A foam cutter's frame stands on corner posts. This one holds the ends of two horizontal rails at a near corner. Heights are from the post's lower end.

- The rails are 80 mm high and 40 mm deep, and meet the post end-on. Their middles are at 155 and 1,590 mm.
- Each rail's end carries two M8 button screws, 20 mm above and below its middle. The heads are 14 mm across and 4.4 mm high, and stand 2.5 mm off the rail's end.
- The post must go on from above with the screws already in the rails. A 5 mm key must then reach each screw.
- A levelling foot with an M8 stud enters the lower end by 22 mm.
- The top lines up with the other posts at 1,720 mm.
- Load: 750 N down, 600 N of it from the lower rail.
- Indoor use; 240 a year.

The screw heads have to slide in from above and then be gripped, which a slotted bar does without brackets. I saw the post from 40 x 80 slot profile in 6063-T6, 1,720 mm long, and turn a narrow face to the rails. Its slot takes the heads behind a 2.5 mm lip.

Four 11 mm holes from the opposite narrow face, at 135, 175, 1,570 and 1,610 mm, let the key through. They are 68.3 mm deep and just break into the slot.

The slot runs upright, so only friction carries the lower rail. With a coefficient of 0.15, each of its two screws must clamp with 600 / (2 x 0.15) = 2 kN, which is little for an M8.

The foot screws into the outer core, tapped 26 mm deep, because that gives the wider stance. A 5 mm cross hole lies 12 mm below the top.

The part in build123d (millimetres):

```python
"""Near post."""

from collections import namedtuple
from functools import cache
from math import sqrt
from build123d import *

X, Y, Z = Vector(1, 0, 0), Vector(0, 1, 0), Vector(0, 0, 1)
BOTH = (-1, 1)
CELL, CORE, CORE_D, CORNER_R = 40, 20, 6.8, 2
SLOT_W, SLOT_BEVEL, LIP, SLOT_ROOM, SLOT_STEP, SLOT_DEPTH = 8.2, 1, 2.5, 21, 8, 13.7
PROFILE_WALL, PROFILE_WEB = 1.8, 2.1  # inner walls
ACCESS_D, END_THREAD = 11, 26
FRAME_L, FRAME_W, FRAME_H = 2800, 1650, 1750
FOOT_H, DECK_Z, TOP_Z = 30, 225, 1660
RAIL_X, INNER_X = 675, 415
NEAR_Y, FAR_Y = -FRAME_L / 2 + CELL, FRAME_L / 2 - 2 * CELL  # the ends of the long rails
RAIL_L = FAR_Y - NEAR_Y
UNDER_Z = DECK_Z - 2 * CELL
LEVELS = (DECK_Z - CELL, TOP_Z - CELL)  # the middles of the lower and upper rails
POST_L, NEAR_L, FAR_L, BAY_L = FRAME_H - FOOT_H, FRAME_W - 4 * CELL, 2 * RAIL_X - CELL, 2 * INNER_X - CELL
BAY_PITCH, LEG_X, LEG_L = 350, 195, UNDER_Z - FOOT_H
LATHE_Z, LATHE_POST_L = 940, TOP_Z - 2 * CELL - DECK_Z
HANGER_D, HANGER_DROP = 5, 12
TAIL_L = 940
SPINDLE_HOLE = 30
Bore = namedtuple("Bore", "at along d depth tap thread sink pitch ream", defaults=(None,) * 5)
TAP_DRILL = {3: 2.5, 4: 3.3, 5: 4.2, 6: 5, 8: 6.8}
PITCH = {3: 0.5, 4: 0.7, 5: 0.8, 6: 1, 8: 1.25}
CLEAR = {3: 3.4, 4: 4.5, 5: 5.5, 6: 6.6, 8: 9}


def tapped(at, along, m, thread, blind=False):
    return Bore(at, along, TAP_DRILL[m], thread + (4 * PITCH[m] if blind else 0), m, thread)


def grid(a, b):
    return [(s * a / 2, t * b / 2) for s in BOTH for t in BOTH]


def drill(holes):
    """Cuts the holes in the piece that is being built."""
    drills, taps = [], []
    for h in holes:
        mouth = Plane(h.at, z_dir=h.along)
        drills.append(Solid.make_cylinder((h.ream or h.d) / 2, h.depth, mouth))
        if h.tap:
            taps.append(Solid.make_cylinder(h.tap / 2, h.thread, mouth))
        if h.sink:
            taps.append(Solid.make_cone(h.sink / 2, h.d / 2, (h.sink - h.d) / 2, mouth))
    for cutters in filter(None, (drills, taps)):
        add(cutters, mode=Mode.SUBTRACT)


def outline(points, plane=Plane.XY):
    with BuildSketch(plane) as sketch:
        with BuildLine():
            Polyline(*points, close=True)
        make_face()
    return sketch.sketch


@cache
def profile_section():
    mouth, room, step, floor = SLOT_W / 2, SLOT_ROOM / 2, CORE - SLOT_STEP, CORE - SLOT_DEPTH
    root = room - (step - floor)
    half = [(mouth + SLOT_BEVEL, CORE), (mouth, CORE - SLOT_BEVEL), (mouth, CORE - LIP), (room, CORE - LIP), (room, step), (root, floor)]
    slot = outline([*half, *[(-x, y) for x, y in half[::-1]]])
    skin, rib = CORE - PROFILE_WALL, room + PROFILE_WALL
    web = step - room - PROFILE_WEB * sqrt(2)
    quarter = [(CORE - rib, skin), (CORE - rib, rib + web), (CORE - floor, floor + web)]
    side = [*quarter, *[(x, -y) for x, y in quarter[::-1]]]
    hollow = outline([*side, *[(-x, y) for x, y in side[::-1]]][::-1])
    with BuildSketch() as section:
        RectangleRounded(2 * CELL, CELL, CORNER_R)
        with Locations(*[Pos(s * CORE, 0) * Rot(0, 0, turn) for s in BOTH for turn in (0, 180, -90 * s)]):
            add(slot, mode=Mode.SUBTRACT)
        add(hollow, mode=Mode.SUBTRACT)
        with Locations(*grid(CELL + skin + rib, skin + rib)):
            Rectangle(skin - rib, skin - rib, mode=Mode.SUBTRACT)
        with GridLocations(CELL, 0, 2, 1):
            Circle(CORE_D / 2, mode=Mode.SUBTRACT)
    return section.sketch


def profile(length, holes):
    with BuildPart() as piece:
        extrude(profile_section(), length, dir=Z)
        drill(holes)
    return piece.part


def end_taps(length):
    return [tapped((s * CORE, 0, z), way, 8, END_THREAD, blind=True) for z, way in ((0, Z), (length, -Z)) for s in BOTH]


def access_wide(core, z, side=1):
    """A way for the key from a broad face to the screw head in the opposite slot."""
    return Bore((core * CORE, side * CORE, z), -side * Y, ACCESS_D, CELL - SLOT_DEPTH + 2)


def access_narrow(z, side=1):
    return Bore((side * CELL, 0, z), -side * X, ACCESS_D, 2 * CELL - SLOT_DEPTH + 2)


def rail_joints(length, xs):
    return [access_wide(core, length / 2 + s * x) for x in xs for s in BOTH for core in BOTH]


def across(z, d):
    return Bore((0, CORE, z), -Y, d, CELL)


FOOT_TAP = tapped((CORE, 0, 0), Z, 8, END_THREAD, blind=True)
POST_JOINTS = [z + s * CORE - FOOT_H for z in LEVELS for s in BOTH]
POST_HOLES = [FOOT_TAP, *[access_narrow(z) for z in POST_JOINTS], across(POST_L - HANGER_DROP, HANGER_D)]
LATHE_POST_JOINTS = [FAR_L / 2 + s * CORE for s in BOTH]
PROFILES = {
    "Near post": (POST_L, POST_HOLES),
    "Far post left": (POST_L, [*POST_HOLES, *[access_wide(-1, z, 1) for z in POST_JOINTS]]),
    "Far post right": (POST_L, [*POST_HOLES, *[access_wide(-1, z, -1) for z in POST_JOINTS]]),
    "Long rail": (RAIL_L, end_taps(RAIL_L)),
    "Inner rail": (RAIL_L, [*end_taps(RAIL_L), *[access_wide(-1, RAIL_L / 2 + k * BAY_PITCH + s * CORE) for k in BOTH for s in BOTH],
                            *[Bore((-CORE, CORE, RAIL_L / 2 + s * CORE), -Y, CLEAR[8], CELL) for s in BOTH]]),
    "Near lower rail": (NEAR_L, [*end_taps(NEAR_L), *rail_joints(NEAR_L, (INNER_X, RAIL_X))]),
    "Near upper rail": (NEAR_L, [*end_taps(NEAR_L), *rail_joints(NEAR_L, (RAIL_X,))]),
    "Far lower rail": (FAR_L, [*end_taps(FAR_L), *rail_joints(FAR_L, (INNER_X,)), *[access_narrow(z, -1) for z in LATHE_POST_JOINTS]]),
    "Far upper rail": (FAR_L, [*end_taps(FAR_L), *[access_narrow(z) for z in LATHE_POST_JOINTS]]),
    "Bay bar": (BAY_L, [*end_taps(BAY_L), across(BAY_L / 2, CLEAR[8])]),
    "Turntable bar": (BAY_L, [*end_taps(BAY_L), *rail_joints(BAY_L, (LEG_X,)), across(BAY_L / 2, SPINDLE_HOLE),
                              *[across(BAY_L / 2 + s * BAY_PITCH, CLEAR[8]) for s in BOTH]]),
    "Leg": (LEG_L, [FOOT_TAP, *end_taps(LEG_L)[2:]]),
    "Lathe post": (LATHE_POST_L, [*end_taps(LATHE_POST_L), across(LATHE_Z - DECK_Z, SPINDLE_HOLE)]),
    "Tailstock beam": (TAIL_L, [across(TAIL_L / 2 + s * INNER_X, CLEAR[8]) for s in BOTH]),
}

result = profile(*PROFILES['Near post'])
```
